- Second friction cone of a miniature motor. It picks up drive from a vibrating bronze block and hands it to the rotor.
- Measured from the block's rear face, outward positive:
  - the block's bore is 1.4, with a 45° seat that opens to 1.5 at the face;
  - the rotor's drum ends at −0.6;
  - an end ring starts at +0.85, and a spring 0.8 across, 0.6 long as fitted, pushes from it with 50 mN.
- Rotor's tail: 0.57 across, with a flat 0.185 from its axis. The piece must slide on it as the seats wear, and may not turn on it.
- Torque: 13 µNm.
- Two a robot, ten robots a year.

The spring's length fixes the back face at +0.25, and the seat fixes the cone. The piece is 0.5 thick, with a 45° cone from 1.0 to 1.6 across. It meets the seat's 1.5 edge at the block's face, so its tip stands 0.25 inside, still 0.35 from the drum. There is cone left on both sides of the contact, so wear moves the piece forward without running out of seat.

The bore is 0.6 with a flat 0.2 from the axis, 0.015 clear of the tail all round. That lets it slide, and the flat turns the rotor: 13 µNm at the flat's edge, 0.22 out, is only 0.06 N. A round conical mouth, 0.7 wide, leads it onto the tail.

It is turned from stainless steel. The bore is broached, and the cone is ground true to it afterwards, because a cone that runs out would rub on one side.

The model, in CadQuery:

```python
"""Contact piece. Behind its round mouth the bore has a flat, which passes the cone's torque to the rotor's tail.

z = 0 is the cone's tip, 0.25 inside the block's rear face, and z runs outward to the spring.
"""

import math
import cadquery as cq

SHAFT_FLAT = 0.12  # a flat's depth where none is given; this piece's is TAIL_FLAT
SHAFT_CHAMFER = 0.05
CONTACT_D, CONTACT_TIP_D, CONTACT_BORE, CONTACT_THICK = 1.6, 1, 0.6, 0.5  # a 45 degree cone
TAIL_FLAT = 0.1  # keys the contact piece to the rotor, and lets it slide


def flatted_round(d, flat=SHAFT_FLAT):
    """Section of a shaft or of its hole; the flat looks along +x."""
    return cq.Sketch().circle(d / 2).push([(d - flat, 0)]).rect(d, d, mode="s").reset()


contact = (
    cq.Workplane("XY")
    .circle(CONTACT_D / 2)
    .extrude(CONTACT_THICK)
    .faces("<Z")
    .edges()
    .chamfer((CONTACT_D - CONTACT_TIP_D) / 2)
)
bore = cq.Workplane("XY").placeSketch(flatted_round(CONTACT_BORE, TAIL_FLAT)).extrude(CONTACT_THICK)
mouth = CONTACT_BORE / 2 + SHAFT_CHAMFER
mouth_cone = cq.Workplane(obj=cq.Solid.makeCone(mouth, 0, mouth * math.tan(math.radians(30))))

result = contact.cut(bore).cut(mouth_cone)
```
